Design the piston rod of a 63 mm hydraulic cylinder with 560 mm of stroke.
- It slides in guide bands and a lip seal made for 40 mm, f7.
- A separate rod end screws into the front and a piston bolt into the rear. Each stud has a 25 mm pilot, 12 mm long, then M24 x 2 thread to 42 mm. Rod end and piston seat on the rod's end faces, which are 740 mm apart.
- A fixed 8 mm position probe reaches 560 mm into the rod from the rear and must not touch it.
- Worst load is 24.9 kN of push and 14.9 kN of pull, with 80 bar shut in behind the piston or before it. At full stroke the load is 694 mm ahead of the front guide.
- The rod is filled with the cap end's oil, at up to 80 bar, and exposed to workshop dust outside. An O-ring on each stud's pilot seals the oil in.
- 300 are needed a year.

The probe calls for a hollow rod, and the seal for a hard, smooth skin. Induction-hardened hollow bar gives both, and its soft core can still be tapped. Both ends are ground square, as they pass on the load. The outside is ground to 39.92 mm, and chrome brings it to f7.

The 22 mm bore is also the core size of M24 x 2, so the ends need no boring before the tap. It leaves 7 mm round the probe. Each end is reamed to 25 mm for 13.5 mm, which centres the stud and gives its O-ring a smooth bore to seal in, and is threaded to 46 mm.

With a 27 mm chamfer at the mouth, 679 mm² of end face remains: 24.9 kN makes 37 MPa. Taken as clamped at the guide with the load end free, the rod buckles at π²EI / (2 × 694)², about 120 kN, nearly five times the worst push.

The model, in CadQuery:

```python
"""Rod."""

import math
import cadquery as cq

# M24 x 2 thread
thread_d = 24
thread_core = 22

drill_point = 118

stroke = 560
rod_d = 40
rod_ground = rod_d - 0.08
rod_end_len = 50
bare_rod = 52
gland_len = 118
rod_z = rod_end_len
gland_z = rod_z + bare_rod
piston_z = gland_z + gland_len + stroke
rod_seat, rod_bore = 10, thread_core  # the rod is hollow for the position probe
rod_len = piston_z + rod_seat - rod_z
stud_d = 25
stud_pilot = 12
stud_len = 42

# Stepped socket: sink, ream, drill point, tap
drill_d = stud_d - 0.5
sink_d = stud_d + 2
ream_depth = stud_pilot + 1.5
tap_depth = stud_len + 4
sink_depth = (sink_d - stud_d) / 2
point_depth = (drill_d - thread_d) / 2 / math.tan(math.radians(drill_point / 2))

front_socket = (
    cq.Workplane("XZ")
    .polyline([
        (0, 0),
        (sink_d / 2, 0),
        (stud_d / 2, sink_depth),
        (stud_d / 2, ream_depth),
        (drill_d / 2, ream_depth),
        (thread_d / 2, ream_depth + point_depth),
        (thread_d / 2, tap_depth),
        (0, tap_depth),
    ])
    .close()
    .revolve(360, (0, 0, 0), (0, 1, 0))
)
rear_socket = front_socket.mirror("XY").translate((0, 0, rod_len))

rod = (
    cq.Workplane("XY")
    .circle(rod_ground / 2)
    .circle(rod_bore / 2)
    .extrude(rod_len)
    .cut(front_socket)
    .cut(rear_socket)
)

result = rod
```
